An indicator is held in a slit clamp whose two jaws are drawn together by one finger screw. Depths are from the near jaw's outer face, along the screw.

- The near jaw has a clear hole of 4.5 mm. The jaw is 8 mm high, but its edges are rounded, which leaves a flat face 7.7 mm high.
- A slit, 0.7 mm wide, is centred at 5.25 mm. The screw closes it.
- The far jaw is tapped M4 x 0.7 from 5.6 to 10.5 mm, where it ends. With the jaws open, nothing may stand out there.
- A lever indicator on the clamp's end may have a body that reaches 7 mm out past the near jaw's face, only 4.9 mm from the screw's axis. Fingers must still get round the head.
- Tightened by hand to 0.35 N m. Oil and chips.
- Yearly need: 4,000.

The indicator's body decides the shape. A head big enough for fingers would run into it, so I set the head on a neck 8.5 mm long, which puts it 1.5 mm beyond the body. The head is 14.5 mm across and 5 thick, with a knurled rim.

The neck's end is the shoulder that presses on the near jaw. It is 8 mm in diameter, as much as the jaw's height allows; it passes the flat face by not quite 0.2 mm at top and bottom, which costs next to no bearing area. At 0.35 N m the screw pulls about 0.35 / (0.2 × 0.004) = 440 N, only 13 MPa under that shoulder.

Below it the screw is 10 mm long and stops half a millimetre inside the far jaw when open. A relief next to the shoulder lets the thread run out, and it stays in the clear hole. One turning in free-cutting steel, blackened, makes all of it.

The model, in CadQuery:

```python
"""Clamp screw."""

import math

import cadquery as cq

SCREW_D = 4
GRIP_PITCH = 0.7
GRIP_D, GRIP_T, GRIP_NECK_D, GRIP_NECK_L, CLAMP_SCREW_L = 14.5, 5, 8, 8.5, 10
pitch = GRIP_PITCH
length = CLAMP_SCREW_L
tip_l = 0
neck_d = GRIP_NECK_D
neck_l = GRIP_NECK_L
head_d = GRIP_D
head_t = GRIP_T
dome = 0.4

r, root, top = SCREW_D / 2, SCREW_D / 2 - 0.7 * pitch, neck_l + head_t
tip = [(root, -length), (root, tip_l - length)] if tip_l else [(root, -length)]

# the dome is a spherical cap centred on the screw's axis
dome_d = head_d - 1
dome_r = (dome_d**2 / 4 + dome**2) / (2 * dome)
half_angle = math.asin(dome_d / 2 / dome_r) / 2
dome_mid = (dome_r * math.sin(half_angle), top + dome - dome_r * (1 - math.cos(half_angle)))

screw = (
    cq.Workplane("XZ")
    .polyline([(0, top + dome), (0, -length), *tip, (r, r - root + tip_l - length), (r, -2), (root, -1.5), (root, 0),
               (neck_d / 2, 0), (neck_d / 2, neck_l), (head_d / 2 - 0.5, neck_l), (head_d / 2, neck_l + 0.5),
               (head_d / 2, top - 0.5), (head_d / 2 - 0.5, top)])
    .threePointArc(dome_mid, (0, top + dome))
    .close()
    .revolve(360, (0, 0, 0), (0, 1, 0))
)

result = screw
```
